- Needed: 400 a year, one for each robot's swing drive.
- Job: pass torque from the motor's pinion to a large gear, so that the motor can stand further out.
- Datum: the face of a fixed 32 mm boss, z = 0, upward positive. Two ball bearings, 25 × 52 × 15, are clamped on a pin below it, from z 0 to −30.
- Large gear: 120 teeth, centre 207.5 mm away, teeth z −28 to 2. Pinion: 32 teeth, centre 97.5 mm away on the opposite side, teeth z −30 to 4. Both are module 2.5, 20°.
- The boss widens to 46 mm at z 6. The casting's roof over the gear is at z 14 or higher.
- Tooth force: 875 N rated and 2,200 N peak at each mesh, in both directions, at up to 2,270 rpm.
- Lubricated with grease in a closed room.

Two centre distances and one module leave 46 teeth. What remains is how the gear sits on its bearings.

The tangential forces of the two meshes point the same way, so the bearings carry 2 × 2,200 = 4,400 N at peak. Both bearings therefore sit inside the gear, under its teeth, and the load has almost no lever to tip it. Their outer rings are pressed into one ground bore. A 3 mm lip at the top, bored to 46 mm, stops the upper ring and clears the boss by 7 mm.

The teeth are 32 mm wide, 1 mm more at each end than the large gear's, so the full 30 mm stays in mesh if heights differ slightly. Every tooth is bent one way by one neighbour and back by the other. That, and the wear, call for 16MnCr5, turned, hobbed and case-hardened. Between tooth root and bore 28 mm of metal remain, so the press fit hardly disturbs the teeth.

The part in build123d (millimetres):

```python
"""Idler gear, on its own axis. Heights count from the robot's floor: the boss's face, z = 0 in the brief, is at z = 368 here."""

import math
from dataclasses import dataclass
from build123d import *

X, Y, Z = Vector(1, 0, 0), Vector(0, 1, 0), Vector(0, 0, 1)
ORIGIN = Vector(0, 0, 0)


def polar(length, angle):
    return length * math.cos(math.radians(angle)), length * math.sin(math.radians(angle))


STOCK = 3  # on machined faces of castings
LEAD_IN = 0.8
TIGHT = 0.02  # bearing seats: m5 on shafts, N7 in housings; a ring that slides and a motor's spigot have as much play
SWING_MODULE = 2.5
SWING_GEAR_TEETH = 120
IDLER_TEETH = 46
SWING_GEAR_Z = 340
SWING_GEAR_FACE = 30
SWING_MOTOR_ANGLE = -98
IDLER = Vector(*polar(SWING_MODULE * (SWING_GEAR_TEETH + IDLER_TEETH) / 2, SWING_MOTOR_ANGLE))
IDLER_BEARING = (25, 52, 15)
BACKLASH = 0.12


def facing(at, way):
    """The plane through a point whose z looks along way."""
    return Plane(origin=at, x_dir=X if abs(way.X) < 1e-6 else Y, z_dir=way)


def housing(bearing):
    return bearing[1] - TIGHT


def outline(corners):
    """A sketch through corners (u, v, radius)."""
    with BuildSketch() as sketch:
        Polygon(*[corner[:2] for corner in corners], align=None)
        for u, v, radius in corners:
            if radius:
                fillet(sketch.vertices().sort_by_distance((u, v, 0))[0], radius)
    return sketch.sketch


def oblong(u0, u1, v0, v1, radius):
    return [(u0, v0, radius), (u1, v0, radius), (u1, v1, radius), (u0, v1, radius)]


def station(axis, place):
    """The sketch plane across an axis: it shows y and z, x and z, or x and y."""
    return {"x": Plane.YZ.offset(place), "y": Plane.XZ.offset(-place), "z": Plane.XY.offset(place)}[axis]


def slab(axis, start, end, corners, edge=0, draft=0, faced=None):
    """An outline extruded from start to end along an axis, with draft from its middle and rounded edges.
    The end toward faced is bevelled past its stock, so that facing leaves a broken edge."""
    plane = station(axis, (start + end) / 2)
    with BuildPart() as part:
        if draft:
            extrude(plane * outline(corners), (end - start) / 2, both=True, taper=draft)
        else:
            extrude(plane.offset((start - end) / 2) * outline(corners), end - start)
        if edge:
            levels = part.edges().group_by(Axis(plane.origin, plane.z_dir))
            fillet(levels[0] + levels[-1], edge)
        if faced:
            chamfer(part.edges().group_by(Axis(ORIGIN, faced))[-1], STOCK + LEAD_IN)
    return part.part


def spun(at, way, corners):
    """A half section (radius, height, corner radius) revolved about way."""
    with BuildPart() as part:
        revolve(Plane.XZ * outline(corners), Axis.Z)
    return facing(at, way).location * part.part


def drum(at, way, d, start, end, edge=0):
    return spun(at, way, [(0, start, 0), (d / 2, start, edge), (d / 2, end, edge), (0, end, 0)])


@dataclass
class Pad:
    """A faced circle, from which a round spigot may stand out."""
    at: Vector
    way: Vector
    d: float
    high: float = STOCK + 1
    spigot: float = 0

    def tools(self):
        return [spun(self.at, self.way, oblong(self.spigot / 2, self.d / 2, 0, self.high, 0))]


@dataclass
class Flat:
    """A faced rectangle."""
    at: Vector
    way: Vector
    wide: float
    long: float
    high: float = STOCK + 1

    def tools(self):
        return [facing(self.at, self.way).location * slab("z", 0, self.high, oblong(-self.wide / 2, self.wide / 2, -self.long / 2, self.long / 2, 25))]


@dataclass
class Rest:
    """A rib on which a casting lies in one set-up, and which a later one mills off. It runs from at toward along."""
    at: Vector
    way: Vector
    along: Vector
    long: float
    high: float
    wide: float = 18

    @property
    def place(self):
        return Plane(origin=self.at, x_dir=self.along, z_dir=self.way).location

    def rib(self, behind, below):
        return self.place * slab("z", -below, self.high, oblong(-behind, self.long, -self.wide / 2, self.wide / 2, 0))

    def tools(self):
        return [self.place * slab("z", 0, self.high + 1, oblong(0, self.long + 1, -self.wide / 2 - 1, self.wide / 2 + 1, 0))]


@dataclass
class Seat:
    """A stepped bore, (diameter, depth) from its mouth inward. The diameters under fits get a finishing cut and a lead-in."""
    at: Vector
    way: Vector
    steps: list
    fits: tuple = ()
    cored: bool = True

    def tools(self):
        corners, top = [(0, 0.5, 0)], 0
        for d, depth in self.steps:
            mouth = d / 2 + LEAD_IN * (d in self.fits)
            corners += [(mouth, 0.5, 0)] * (top == 0) + [(mouth, -top, 0)] * (top > 0 or d in self.fits)
            corners += [(d / 2, -top - LEAD_IN, 0)] * (d in self.fits) + [(d / 2, -depth, 0)]
            top = depth
        return [spun(self.at, self.way, corners + [(0, -top, 0)])]

    def core(self):
        return [drum(self.at, self.way, d - 2 * STOCK, STOCK - depth, STOCK + 1) for d, depth in self.steps]


@dataclass
class Holes:
    """Drilled holes, depth to the end of the full diameter; tapped, counterbored, countersunk or reamed."""
    spots: list
    way: Vector
    d: float
    depth: float
    tap: int = 0
    thread: float = 0
    counterbore: tuple = ()
    countersink: float = 0
    reamed: bool = False

    @property
    def hole(self):
        """The drill's diameter."""
        return round(self.d - (0.2 if self.d < 13 else 0.5), 1) if self.reamed else self.d

    def tools(self):
        radius = self.d / 2
        mouth = [(radius, 0.5)]
        if self.tap:
            mouth = [(self.tap / 2, 0.5), (self.tap / 2, -self.thread), (radius, -self.thread)]
        if self.counterbore:
            wide, deep = self.counterbore
            mouth = [(wide / 2, 0.5), (wide / 2, -deep), (radius, -deep)]
        if self.countersink:
            mouth = [(self.countersink / 2 + 0.5, 0.5), (radius, radius - self.countersink / 2)]
        half = [(0, 0.5), *mouth, (radius, -self.depth), (0, -self.depth - 0.3 * self.d)]
        hole = spun(ORIGIN, Z, [(r, z, 0) for r, z in half])
        return [facing(spot, self.way).location * hole for spot in self.spots]

    def places(self, above=0):
        """Where the screws stand, with their heads so far above the mouth."""
        return [facing(spot + self.way * above, self.way).location for spot in self.spots]


def machine(cuts):
    """Takes the machined features off the part that is being built."""
    for kind in (Rest, Flat, Pad, Seat, Holes):
        if tools := [tool for cut in cuts.values() if isinstance(cut, kind) for tool in cut.tools()]:
            add(tools, mode=Mode.SUBTRACT, clean=False)


IDLER_TOP = IDLER + Z * (SWING_GEAR_Z + SWING_GEAR_FACE - 2)
EDGE_BREAK = 0.5


@dataclass
class Turned:
    """Steps (diameter, z at which it ends) outside and inside, from z = start upward; an inside diameter of 0 is solid.
    Leads are (z of an outer edge, depth) of the cones over which a lip seal goes on (DIN 3760); grooves are (diameter, floor's diameter, z, width)."""
    start: float
    outside: list
    inside: tuple = ()
    leads: tuple = ()
    grooves: tuple = ()

    def side(self, steps, sign):
        """(radius, z) along one side, with a chamfer on every edge that stands out."""
        def edge(d, z, inward):
            deep, long = next(((deep, 2 * deep) for at, deep in self.leads if at == z and sign > 0), (EDGE_BREAK, EDGE_BREAK))
            return [(d / 2 - sign * deep, z), (d / 2, z + inward * long)][::inward]

        points, low = [], self.start
        for k, (d, high) in enumerate(steps):
            before, after = (d > 0 and (not 0 <= n < len(steps) or sign * (d - steps[n][0]) > 2) for n in (k - 1, k + 1))
            blend = 1 if k and abs(d - steps[k - 1][0]) < 1 else 0
            points += edge(d, low, 1) if before else [(d / 2, low + blend)]
            points += edge(d, high, -1) if after else [(d / 2, high)]
            low = high
        return points

    def section(self):
        inside = self.side(self.inside or [(0, self.outside[-1][1])], -1)
        with BuildSketch() as half:
            add(outline([(r, z, 0) for r, z in self.side(self.outside, 1) + inside[::-1]]))
            for d, floor, z, wide in self.grooves:
                add(outline(oblong(*sorted((d / 2, floor / 2)), z, z + wide, 0)), mode=Mode.SUBTRACT)
        return Plane.XZ * half.sketch


@dataclass
class Teeth:
    """Involute spur teeth, 20 degrees, with a tooth on +x."""
    module: float
    count: int
    start: float
    end: float

    def gaps(self):
        pitch = self.module * self.count / 2
        base, root, past = pitch * math.cos(math.radians(20)), pitch - 1.25 * self.module, pitch + 1.2 * self.module

        def flank(radius):
            rolled = math.acos(min(base / radius, 1))
            half_tooth = (math.pi * self.module / 2 - BACKLASH) / (2 * pitch) + math.tan(math.radians(20)) - math.radians(20) - math.tan(rolled) + rolled
            return polar(radius, 180 / self.count - math.degrees(half_tooth))

        upper = [flank(root + (past - root) * k / 5) for k in range(6)]
        lower = [(x, -y) for x, y in upper]
        with BuildSketch() as gap:
            with BuildLine():
                Spline(*upper)
                Line(upper[-1], lower[-1])
                Spline(*lower)
                Line(lower[0], upper[0])
            make_face()
        with BuildSketch(Plane.XY.offset(self.start)) as gaps:
            with PolarLocations(0, self.count, 180 / self.count):
                add(gap.sketch)
        return gaps.sketch


SWING_GEAR_TOP = SWING_GEAR_Z + SWING_GEAR_FACE
IDLER_GEAR = Turned(SWING_GEAR_Z - 1, [(SWING_MODULE * (IDLER_TEETH + 2), SWING_GEAR_TOP + 1)], [(housing(IDLER_BEARING), IDLER_TOP.Z), (46, SWING_GEAR_TOP + 1)])
IDLER_GEAR_MESH = Teeth(SWING_MODULE, IDLER_TEETH, SWING_GEAR_Z - 1, SWING_GEAR_TOP + 1)
profile = IDLER_GEAR
teeth = IDLER_GEAR_MESH
cuts = None
keyway = None

with BuildPart() as part:
    revolve(profile.section(), Axis.Z)
    extrude(teeth.gaps(), teeth.end - teeth.start, dir=Z, mode=Mode.SUBTRACT)
    if keyway:
        wide, floor, long = keyway
        top = profile.outside[-1][1]
        add(slab("z", top - long, top, oblong(0, floor, -wide / 2, wide / 2, 0)), mode=Mode.SUBTRACT)
    machine(cuts or {})

result = part.part
```
